- Job: insulate the welded plates on one side of a 42 V cell block from leads and case.
- Datum: axis of the first bottom cell; u along, v up.
- Plates to cover: u -9.5 to 228, v -9.5 to 76.75. Below v 0 they end at u 216.5, and their edge slopes from there to (228, 19.9).
- It rests on 9 mm plastic discs, about 23 mm apart, that stand level with or above the plates.
- Ribs and screw bosses of the case come within 0.8 mm of the discs' faces.
- Charge leads, 2.2 mm thick, are taped along its outside at v 27.
- Shocks of 5 g; dry inside the case.
- Two per pack, 40,000 a year.

The sheet must bridge 23 mm between discs without sagging onto the plates, and resist rubbing leads. Vulcanised fibre does both at 0.5 mm, and leaves 0.3 mm to the nearest rib or boss.

It is cut from self-adhesive stock on a steel-rule die, half of the sheets with the adhesive facing the other way for the opposite side, so sticking it on the discs is the only fixing.

The outline measures 241.5 × 89.25 mm. It passes the plates by 2 mm at the bottom and ends, and by 1 mm over the solder tags. The lower tail corner is cut back along the slope of the plates. All corners have 6 mm radii, which suit a bent steel rule and do not lift as easily as sharp ones.

The part in FreeCAD (millimetres):

```python
"""Side sheet."""

import math
import FreeCAD as App
import Part
from FreeCAD import Vector

SERIES, PARALLEL, PITCH = 10, 4, 23
ROW = PITCH * math.sin(math.radians(60))
TAG_H = 17
SHEET_T = 0.5
TOP_ROW = (PARALLEL - 1) * ROW


def outline(corners):
    """A polygon, rounded at the corners."""
    arcs = []
    for i, (u, v, radius) in enumerate(corners):
        corner = Vector(u, v, 0)
        last, following = corners[i - 1], corners[(i + 1) % len(corners)]
        back = (Vector(last[0], last[1], 0) - corner).normalize()
        ahead = (Vector(following[0], following[1], 0) - corner).normalize()
        inward = (back + ahead).normalize()
        half = back.getAngle(ahead) / 2
        reach = radius / math.tan(half)
        arcs.append((corner + back * reach,
                     corner + inward * (radius / math.sin(half) - radius),
                     corner + ahead * reach))
    edges = []
    for a, b in zip(arcs, arcs[1:] + arcs[:1]):
        edges += [Part.Arc(*a).toShape(), Part.makeLine(a[2], b[0])]
    return Part.Face(Part.Wire(edges))


SIDE_SHEET = [(PITCH * c, v, 6) for c, v in ((-0.5, -PITCH / 2), (SERIES - 0.5, -PITCH / 2), (SERIES - 0.5, 0), (SERIES, ROW),
                                             (SERIES, TOP_ROW + TAG_H + 1), (-0.5, TOP_ROW + TAG_H + 1))]

result = outline(SIDE_SHEET).extrude(Vector(0, 0, SHEET_T))
Part.show(result)
```
